- Bottom of a vacuum box on a carton gripper. Datum: the box's centre.
- The box above is 670 × 340 mm and sealed by a flat gasket. Its two end walls are 316 mm apart inside and take M6 screws at y = ±164, x = 0, ±150 and ±300.
- Below, a foam pad is glued on. It has 36 open cells, 58 mm square, in nine columns and four rows at 70 mm pitch, centred.
- The blower moves 80 m³/h at 0.2 bar. Cartons may leave 16 cells open, and the others must still hold at 0.19 bar.
- Cartons weigh up to 40 kg.
- It hangs at a robot's tip, so low weight helps. 60 a year.

Open cells must not empty the blower, so each cell sucks through its own small hole. At 0.19 bar a 3.5 mm hole passes about 4 m³/h, and 16 open ones take 64 of the 80. Holes of 5 mm would pass twice as much, about 130, and the vacuum would collapse. The 36 holes are drilled, because their size sets the flow; the outline is cut by laser.

Over uncovered cells the air presses the plate up into the box. Across the 316 mm between the end walls, 0.2 bar bends 6 mm of aluminium with about 34 MPa and lifts its middle by 1.5 mm. At 3 mm thickness the same sum gives eight times the sag, which would upset the pad's flat face.

5052-H32 is light and needs no heat treatment. Ten plain holes take the M6 screws, so the plate comes off with its pad when the foam is worn.

CAD program (CadQuery, mm):

```python
"""Suction plate. x and y start at the box's centre; z starts at the robot's tool flange, 218.4 mm above the plate's top."""

import cadquery as cq


CLEAR = {3: 3.4, 4: 4.5, 5: 5.5, 6: 6.6, 8: 9, 10: 11, 12: 13.5, 16: 17.5, 20: 22, 24: 26}  # ISO 273 medium


def grid(us, vs):
    return tuple((u, v) for u in us for v in vs)


def pair(half):
    return -half, half


EDGE_BREAK = 0.3  # cut edges that a hand or a cable meets are brushed or ground off so far

SPACER = 56
HOOD_END = 12
GRIPPER = (670, 340, 160)
SUCTION_SHEET = 6
GRIPPER_SOLE = -SPACER - GRIPPER[2]
SUCTION_TOP = GRIPPER_SOLE - 2.4
SUCTION_SCREWS, HOOD_END_Y = (-300, -150, 0, 150, 300), GRIPPER[1] / 2 - HOOD_END / 2
SUCTION_HOLES = grid(range(-280, 281, 70), range(-105, 106, 70))
RESTRICTOR = 3.5

plate = (
    cq.Workplane("XY", origin=(0, 0, SUCTION_TOP - SUCTION_SHEET))
    .box(GRIPPER[0], GRIPPER[1] + 12, SUCTION_SHEET, centered=(True, True, False))
    .edges("|Z")
    .fillet(4)
    .faces("|Z")
    .edges()
    .chamfer(EDGE_BREAK)
    .faces(">Z")
    .workplane(origin=(0, 0, SUCTION_TOP))
    .pushPoints(grid(SUCTION_SCREWS, pair(HOOD_END_Y)))
    .hole(CLEAR[6])
    .faces(">Z")
    .workplane(origin=(0, 0, SUCTION_TOP))
    .pushPoints(SUCTION_HOLES)
    .hole(RESTRICTOR)
)

result = plate
```
